Behind the uprights of a pool robot's caddy, one cover has to carry the power supply and guard both wheels.

Datum: floor under the wheel axle, middle plane; x forward, z up.

- Support: two steel flanges, top face at z 125, y 188 to 220 on each side, with M5 holes at x 38 and 128, y ±200.
- Uprights: 30 mm tubes at x 193, y ±235.
- Wheels: 180 mm diameter, y 258 to 300 on each side, already mounted. Their 12 mm axle crosses at z 90 and ends in caps at y ±309.
- Supply: 3.7 kg, on a flat metal floor spanning x 12 to 154, y ±128. Four screws enter from below at x 60 and 130, y ±121.
- That floor sheds up to 46 W downward. Six screw heads project under it within x 44 to 135, y ±79.
- Splash water, sun, knocks.
- 2,000 a year.

Slab, wheel guards and post collars in one piece save joints where water would collect, and the volume carries the mould. Polypropylene takes knocks and pool chemicals. For the sun it must be a UV-stabilised grade, as the plain one turns brittle.

The walls are 3 mm. The slab's top lies at z 128 and its edges turn down 46 mm, which stiffens it between the two steel flanges.

Under the supply is a window of 110 x 192 mm. It lets the metal floor give some of its heat to the air and clears the six screw heads. As drawn, that falls far short: at 10 W/m²K and 40 K above the air, its 0.021 m² sheds 8 W of the 46 W, and even the whole floor laid bare would shed only 14 W. Before the base is made, the floor needs a finned aluminium sink that hangs through the window and has at most 0.85 K/W in place, fins down, with pockets for the six screw heads so that it lies flat on the floor. Enough slab remains round it for the four supply screws.

The guards arch 28 mm above the tyres and are open below, behind and on the outside, which leaves room for the mounted wheels and the axle's caps. The slab is hollow below, with no wall across the axle, so the base drops over it. The posts pass through 33 mm holes in collars that rise to z 181. Shallow trays beside the supply are open to the rear.

The fits leave polypropylene room to grow on steel. Warmed 40 K by the sun, the base grows some 2 mm more than the frame over the 400 mm between its screws. Round 5.4 mm holes would give 0.8 mm, so the base has slots of 5.4 x 8 mm along y, which give 3.4 mm together with the flanges' holes. Over the 242 mm between the supply's screws it grows 1.2 mm more than the aluminium floor. Round 4.6 mm holes in base and floor would give these 4.2 mm screws 0.8 mm, so the base has slots of 4.6 x 6 mm along y, which give 2.2 mm together with the floor's holes. Over the 470 mm between the posts it grows some 2.5 mm more than the frame: their 33 mm holes give 3 mm, where 30.8 mm holes would give 0.8 mm. The trays' outer sides move 1 mm toward the flanges, so they clear them by 2.2 mm; 0.2 mm would be too little.

All eight screws have large washers, 15 mm across on the M5 screws and 12 mm on the supply's. They are drawn up only until the washers lie snug, so that the base can slide, and the M5 threads have a locking patch. Washer, slab, 3 mm flange and nut take nearly 12 mm, so the M5 screws are 16 mm long.

The model below still lacks the sink.

The model, in CadQuery:

```python
"""Rear base. Here the wheel axle lies at x = -538, so the brief's x is this x plus 538; y and z are the same."""

import math
import cadquery as cq

WALL = 3
CLEAR = 4.6
POST_X = -345
POST_Y = 235
POST_D = 30
CADDY_WHEEL = (-538, 90)
BASE_Z = 128
BASE_SCREWS = [(x, y) for x in (-410, -500) for y in (-200, 200)]
BASE_WINDOW = (-505, -395, -96, 96, 10)  # the supply's floor gives off its heat through it
BASE_TRAY, BASE_TRAY_DEPTH, BASE_DRAIN = (-640, -492, 130, 180, 20), 8, (-535, -156)
SUPPLY_SCREWS = [(x, y) for x in (-478, -408) for y in (-121, 121)]
BASE_SLOT, SUPPLY_SLOT = (8, 5.4), (6, CLEAR)  # along y: in the sun the base grows more than the steel and aluminium it is screwed to
TOP, SIDE, FRONT = "XY", "XZ", "YZ"  # heights run along +z, -y and +x


def rect(u0, u1, v0, v1, r=0):
    return [(u0, v0, r), (u1, v0, r), (u1, v1, r), (u0, v1, r)]


def corners(outline):
    """Each corner with its radius and the directions in which the outline comes and goes."""
    points = [cq.Vector(p[0], p[1]) for p in outline]
    for k, p in enumerate(points):
        yield p, (*outline[k], 0)[2], (p - points[k - 1]).normalized(), (points[(k + 1) % len(points)] - p).normalized()


def grown(outline, by):
    hand = math.copysign(1, sum(a[0] * b[1] - a[1] * b[0] for a, b in zip(outline, outline[1:] + outline[:1])))
    out = []
    for p, r, come, go in corners(outline):
        q = p + cq.Vector(come.y + go.y, -come.x - go.x) * (hand * by / (1 + come.dot(go)))
        out.append((q.x, q.y, r and max(r + by * math.copysign(1, hand * come.cross(go).z), 0.2)))
    return out


def sketch(outline, h=0, on=TOP):
    drawn, last = cq.Workplane(on).workplane(offset=h), None
    for p, r, come, go in corners(outline):
        half = math.acos(max(min(come.dot(go), 1), -1)) / 2
        a, b = p - come * (r * math.tan(half)), p + go * (r * math.tan(half))
        if last is None:
            drawn = drawn.moveTo(a.x, a.y)
        elif (a - last).Length > 1e-6:
            drawn = drawn.lineTo(a.x, a.y)
        if r:
            middle = p + (go - come).normalized() * (r * (1 / math.cos(half) - 1))
            drawn = drawn.threePointArc((middle.x, middle.y), (b.x, b.y))
        last = b
    return drawn.close()


def prism(outline, h0, h1, draft=0, on=TOP):
    """The outline at h0, carried to h1 and narrowing by the draft angle."""
    if not draft:
        return sketch(outline, h0, on).extrude(h1 - h0)
    return stack([(outline, h0), (grown(outline, -abs(h1 - h0) * math.tan(math.radians(draft))), h1)], on)


def stack(levels, on=TOP, ruled=True):
    return cq.Workplane(obj=cq.Solid.makeLoft([sketch(outline, h, on).val() for outline, h in levels], ruled))


def turned(profile, at=(0, 0)):
    """A profile of (radius, height) revolved about the vertical through a point."""
    return sketch(profile, 0, SIDE).revolve(360, (0, 0, 0), (0, 1, 0)).translate((*at, 0))


def base_slab(wall=0.0):
    rows = [(-614, -313, 301, 82 - wall), (-612, -315, 297, 100 - wall / 2), (-606, -320, 281, 117 - wall * 0.8), (-596, -328, 248, BASE_Z - wall)]
    return stack([(rect(x0 + wall * f, x1 - wall * f, -y + wall * f, y - wall * f, 22 - wall), z) for (x0, x1, y, z), f in zip(rows, (1, 1, 0.7, 0.3))], ruled=False)


def mudguard(side, wall=0.0):
    def arch(r):
        x, z = CADDY_WHEEL
        return [(x - r - 3, 82 - wall), (x + r + 3, 82 - wall), (x + r - 4, z + r, r - 8), (x - r + 4, z + r, r - 8)]

    rows = [(121, 236), (121, 286), (116, 298), (101, 304)]
    hood = stack([(arch(r - wall * f), -side * (y - wall * g)) for (r, y), f, g in zip(rows, (1, 1, 0.75, 0.2), (0, 0.1, 0.7, 1))], SIDE)
    return hood.intersect(prism([(side * (240 + wall), 70), (side * (245 + wall), 230), (side * (301 - wall), 230), (side * (304 - wall), 70)], -700, -400, on=FRONT))


WHEEL_ARCH = [(CADDY_WHEEL[0] + x, CADDY_WHEEL[1] + z, *r) for x, z, *r in ((88, -30), (82, 94, 80), (-30, 94, 40), (-130, 72), (-130, -30))]


def wheel_opening(side):
    return prism(WHEEL_ARCH, -side * 252, -side * 330, on=SIDE)


def axle_notch():
    """Room for the axle. It lies wholly in the hollow under the slab, and takes no material away."""
    return prism(rect(CADDY_WHEEL[0] - 9, CADDY_WHEEL[0] + 9, 60, CADDY_WHEEL[1] + 10, 8), -260, 260, on=SIDE)


def post_collar(side, wall=0.0):
    return turned([(0, 84 - 2 * wall), (31 - wall, 84 - 2 * wall), (27 - wall, 135), (21.5 - wall, 181 - wall), (0, 181 - wall)], (POST_X, side * POST_Y))


def base_tray(side, wall=0.0):
    """A shallow step beside the supply, open to the rear."""
    x0, x1, y0, y1, r = BASE_TRAY
    return prism(grown(rect(x0, x1, *sorted((side * y0, side * y1)), r), wall * 0.7), BASE_Z - BASE_TRAY_DEPTH - wall, BASE_Z + 1, -25)


sides = (-1, 1)
base, hollow = base_slab(), base_slab(WALL)
for s in sides:
    base = base.union(mudguard(s)).union(post_collar(s))
    hollow = hollow.cut(base_tray(s, WALL))
base = base.cut(hollow)
for s in sides:
    base = base.cut(mudguard(s, WALL)).cut(post_collar(s, WALL)).cut(base_tray(s)).cut(wheel_opening(s))
base = base.cut(prism(rect(-700, -614, -400, 400), 50, 250)).cut(axle_notch())

holes = (
    cq.Workplane("XY", origin=(0, 0, 100))
    .pushPoints([(POST_X, s * POST_Y) for s in sides])
    .circle(POST_D / 2 + 1.5)  # room for the base to grow
    .pushPoints(BASE_SCREWS)
    .slot2D(*BASE_SLOT, 90)
    .pushPoints(SUPPLY_SCREWS)
    .slot2D(*SUPPLY_SLOT, 90)
    .pushPoints([BASE_DRAIN])
    .circle(11)
    .extrude(90)
)
base = base.cut(holes).cut(prism(rect(*BASE_WINDOW), 100, 190))

result = base
```
